This housing holds a drone's camera and lets the user tilt it 15° up or down with a finger. The datum is the middle of the tilt axis, y forward, in mm.

The frame offers two cheeks, from x 7.6 to 9.3 on each side, with half-round seats of 1.6 radius, open upward. Once the canopy is on, its ribs close them 1.6 above the axis and keep the pins down. O-rings of 1.5 bore and 1 cord are available to give drag. The canopy's opening is 15.2 wide, and its chin lies 8.0 below the axis.

The camera module goes in from behind: a board 8.4 square from y 3.4 to 4.4, a holder 7.1 square up to y 8.6, then a lens 4.5 across up to y 9.6. A separate back closes the housing at y -3.6. A thumb may push the face rearward with 30 N. Yearly need: 50,000.

ABS takes a clean visible surface and glues well to its back. The body is widest at the tilt axis, 14.6 × 15 mm, and shrinks toward front and rear. Only its four corners, whose radius falls from 3.6 to 2.2 mm, stand about 0.1 mm further out at the rear than at the axis. An injection mould can therefore part through the pivot pins, and their grooves need no slides, but at the corners the parting line must run back to the rear rim, or they would catch in the rear half.

Tilted fully, the lower front edge swings to about 7.6 mm below the axis and clears the chin at 8.0.

Each pin has a 3 mm journal out to x 8.2, then a 1.5 mm groove for the O-ring and a 2.1 mm lip that keeps it on. The seat leaves 0.85 mm for the 1 mm cord, a squeeze of 15%. Under 30 N each journal takes 15 N about 0.6 mm from the body, which bends it to some 3 MPa.

The room inside narrows forward and guides the module's holder to a front wall 1 mm thick. The lens looks through a 4.6 mm hole in a face sunk by 0.3 mm.

CAD program (CadQuery, mm):

```python
"""Camera shell."""

import cadquery as cq

CAMERA_ROWS = [(-3.6, 7.2, 6.9, 2.2), (-1.8, 7.26, 7.3, 3), (0, 7.3, 7.5, 3.6), (3, 7.24, 6.95, 3.4), (6.3, 7.1, 6.2, 2.8), (9.9, 5.1, 5.1, 2.8)]
CAMERA_ROOM = [(-3.6, 6), (2.5, 5.8), (7, 3.65), (8.6, 3.6)]  # y, half side
BEZEL, BEZEL_DEPTH, LENS_D = 7.8, 0.3, 4.6
PIN_D = 3
PIN_SHOULDER = 8.2
PIN_LIP_D = 2.1
PIN_END = 9.7
RING_D = 1.5
RING_X = 8.75


def between(rows, t):
    """The row at t on smooth curves that pass through the given rows and never overshoot them."""
    k = max(i for i in range(len(rows) - 1) if i == 0 or rows[i][0] <= t)
    h = rows[k + 1][0] - rows[k][0]
    f = (t - rows[k][0]) / h

    def slope(i, j):
        p, q = ((rows[n + 1][j] - rows[n][j]) / (rows[n + 1][0] - rows[n][0]) for n in (max(i - 1, 0), min(i, len(rows) - 2)))
        return 2 * p * q / (p + q) if p * q > 0 else 0

    return (t, *((1 - f) ** 2 * ((1 + 2 * f) * rows[k][j] + f * h * slope(k, j)) + f * f * ((3 - 2 * f) * rows[k + 1][j] + (f - 1) * h * slope(k + 1, j)) for j in range(1, len(rows[0]))))


def evenly(rows, count):
    return [between(rows, rows[0][0] + (rows[-1][0] - rows[0][0]) * k / (count - 1)) for k in range(count)]


def across(y):
    """The plane x, z at y."""
    return cq.Workplane("XZ", origin=(0, y, 0))


def rounded(y, width, height, r):
    """The wire of a rounded rectangle across y."""
    wire = across(y).rect(width, height).val()
    return wire.fillet2D(r, wire.Vertices())


def make_camera_shell():
    face_y = CAMERA_ROWS[-1][0]
    sections = [rounded(y, 2 * half_w, 2 * half_h, r) for y, half_w, half_h, r in evenly(CAMERA_ROWS, 10)]
    shell = cq.Workplane(obj=cq.Solid.makeLoft(sections))

    # pivot pins: a journal, then a groove for the O-ring behind a lip
    lip = 2 * RING_X - PIN_SHOULDER
    pin = (
        cq.Workplane("XZ")
        .polyline([
            (0, 0),
            (0, PIN_D / 2),
            (PIN_SHOULDER, PIN_D / 2),
            (PIN_SHOULDER, RING_D / 2),
            (lip, RING_D / 2),
            (lip, PIN_LIP_D / 2),
            (PIN_END - 0.2, PIN_LIP_D / 2),
            (PIN_END, PIN_LIP_D / 2 - 0.2),
            (PIN_END, 0),
        ])
        .close()
        .revolve(360, (0, 0, 0), (1, 0, 0))
    )
    shell = shell.union(pin).union(pin.mirror("YZ"))

    sections = [rounded(y, 2 * half, 2 * half, 0.3 * half - 0.6) for y, half in CAMERA_ROOM]
    room = cq.Workplane(obj=cq.Solid.makeLoft(sections, True))
    bezel = across(face_y).rect(BEZEL, BEZEL).extrude(BEZEL_DEPTH).edges("|Y").fillet(2.4)
    lens = across(face_y).circle(LENS_D / 2).extrude(3)
    return shell.cut(room).cut(bezel).cut(lens)


result = make_camera_shell()
```
